Three micro servos that tilt a helicopter drone's swashplate need a stand around the turning 5 mm mast. Taking the mast axis and the mounting plate's top as datum (nose toward −x, left toward −y), all shafts lie 22 mm up with the bodies hanging down: two point forward at y ±10.5 with the undersides of their tabs at x −6.5, and one points left at x 16.5 with its tabs' underside at y 17.8. Each servo is 22.8 x 12 mm, reaches 16 mm behind its tabs, has 2.2 mm screws 8.6 mm above and 19.4 mm below its shaft and pushes with up to 25 N. The stand is held by M3 screws from below at x 4, y ±11, and carries a guide on 2.2 mm screws in a face at x 13.8, y ±9.5, 30.5 mm up; it must not load the two 6 mm pillars at x ±9.5 or the bearing cup on them, whose 27 mm flange begins 33 mm up with a 12.8 mm boss reaching 4.4 mm lower. Yearly need: ten.

The servos hang closely round a mast and two pillars, and the stand must hold them without touching the bearing cup. Sintered PA12 forms such a shape in one piece, with no tool access to plan for and no supports to remove.

Two shelves hold the servos' tab screws: a 5 mm one on the plate, and one that starts 28.2 mm up, just above the servo bodies. Under the cup it is 4.5 mm thick and stops 0.3 mm short of the flange, so rotor loads stay in the pillars. Sleeves round the pillars join the shelves. They are 8.4 mm outside, because the side servos come within 4.5 mm of the centre plane, and their 6.2 mm bores slip over the pillars with 0.1 mm all round. Sintered PA12 varies by 0.2 to 0.3 mm, which can use up that gap, so both bores must be reamed to 6.2 mm before the stand goes on. It can also use up the 0.3 mm under the flange: with the cup screwed down, a 0.1 mm feeler must pass there, or the upper shelf must be filed down under the cup until it does. A separate post beside the third servo ties its two screw points together.

The mast passes through a 6 mm hole in the lower shelf. The M3 screws go into heat-set inserts in the lower shelf; the servo and guide screws form their threads in 1.7 mm pilots.

The part in CadQuery (millimetres):

```python
"""Servo tower. Carries the three swash servos. It slips over the pillars and stays clear of the bearing cup; drawn in place, with the mast's axis at x = y = 0 and the plate's top at z = 145."""

import cadquery as cq

SIDES = (-1, 1)
PILOT = {2.2: 1.7, 2.9: 2.3}
DECK_T = 2
MAIN_DECK_Z = 137
MAIN_TOP = MAIN_DECK_Z + DECK_T
MAST_D = 5
PLATE_TOP = MAIN_TOP + 6
CUP_Z = 178
CUP_D = 27
CUP_BOSS = 12.8
PILLAR_X = 9.5
PILLAR_D = 6
PILLARS = [(s * PILLAR_X, 0) for s in SIDES]
TOWER_TOP, TOWER_SPINE = 180, 8.6
TOWER_SCREWS = [(4, s * 11) for s in SIDES]
SERVO_L = 22.8
SERVO_W = 12
SERVO_DEPTH = 16
SERVO_PITCH = 28
SERVO_MID = (SERVO_L - SERVO_W) / 2
SERVO_HOLES = [SERVO_MID + s * SERVO_PITCH / 2 for s in SIDES]
HORN_TOP = 15
SERVO_Z, SIDE_SERVO_X, SIDE_SERVO_Y, REAR_SERVO_X = 167, -6.5, 10.5, 16.5
BALL_SEAT = 2.8
REAR_SERVO_Y = BALL_SEAT + HORN_TOP
GUIDE_SCREW_Y = 9.5


def outline(corners, z0, z1):
    """A plate from z0 to z1 through corners (x, y) or (x, y, radius)."""
    plate = cq.Workplane("XY", origin=(0, 0, z0)).polyline([c[:2] for c in corners]).close().extrude(z1 - z0)
    for x, y, r in [c for c in corners if len(c) > 2]:
        plate = plate.edges(cq.selectors.NearestToPointSelector((x, y, (z0 + z1) / 2))).fillet(r)
    return plate


def block(x0, x1, y0, y1, z0, z1):
    return cq.Workplane("XY", origin=(x0, y0, z0)).box(x1 - x0, y1 - y0, z1 - z0, centered=False)


def pins(plane, origin, points, d, length):
    """Round bars at points of a plane, for bosses and holes."""
    return cq.Workplane(plane, origin=origin).pushPoints(points).circle(d / 2).extrude(length)


TOWER_LOW, TOWER_HIGH, TOWER_FLOOR = SERVO_Z - SERVO_MID - SERVO_L / 2 - 0.2, SERVO_Z + SERVO_W / 2 + 0.2, CUP_Z - 0.3
TOWER_REAR, GUIDE_SCREW_Z = PILLAR_X + TOWER_SPINE / 2, (TOWER_HIGH + TOWER_FLOOR) / 2

back, wide, spine = SIDE_SERVO_X + SERVO_DEPTH + 0.5, SIDE_SERVO_Y + SERVO_W / 2, TOWER_SPINE / 2
ear, ear_end, tab = REAR_SERVO_Y + 6.5, REAR_SERVO_X + SERVO_W / 2, REAR_SERVO_Y - 5
slab = [(SIDE_SERVO_X, -wide), (TOWER_REAR, -wide, 1), (TOWER_REAR, tab), (back, tab), (back, REAR_SERVO_Y), (ear_end, REAR_SERVO_Y), (ear_end, ear, 1),
        (back - 5, ear, 1), (back - 9, wide), (SIDE_SERVO_X, wide)]
base = (0, 0, PLATE_TOP)
servo_z = [SERVO_Z - along for along in SERVO_HOLES]

tower = pins("XY", base, PILLARS, TOWER_SPINE - 0.2, TOWER_FLOOR - PLATE_TOP)
for z0, z1 in ((PLATE_TOP, TOWER_LOW), (TOWER_HIGH, TOWER_TOP)):
    tower = tower.union(outline(slab, z0, z1)).union(block(-PILLAR_X, PILLAR_X, -spine, spine, z0, z1))

tower = (
    tower.union(block(back - 4.5, back, REAR_SERVO_Y, ear, TOWER_LOW, TOWER_HIGH))
    .cut(pins("XY", base, PILLARS, PILLAR_D + 0.2, TOWER_TOP))
    .cut(block(-CUP_D, CUP_D, -CUP_D / 2 - 0.3, CUP_D / 2 + 0.3, TOWER_FLOOR, TOWER_TOP))
    .cut(pins("XY", (0, 0, TOWER_HIGH), [(0, 0)], CUP_BOSS + 0.5, TOWER_TOP))
    .cut(pins("XY", base, [(0, 0)], MAST_D + 1, TOWER_TOP))
    .cut(pins("XY", base, [(0, 0)], 8, 0.5))
    .cut(pins("XY", base, TOWER_SCREWS, 4, TOWER_LOW - PLATE_TOP))  # heat-set insert M3
    .cut(pins("YZ", (TOWER_REAR, 0, 0), [(s * GUIDE_SCREW_Y, GUIDE_SCREW_Z) for s in SIDES], PILOT[2.2], -5.5))
    .cut(pins("XZ", (0, REAR_SERVO_Y, 0), [(REAR_SERVO_X, z) for z in servo_z], PILOT[2.2], -6.5))
    .cut(pins("YZ", (SIDE_SERVO_X, 0, 0), [(s * SIDE_SERVO_Y, z) for z in servo_z for s in SIDES], PILOT[2.2], 5.5))
)

result = tower
```
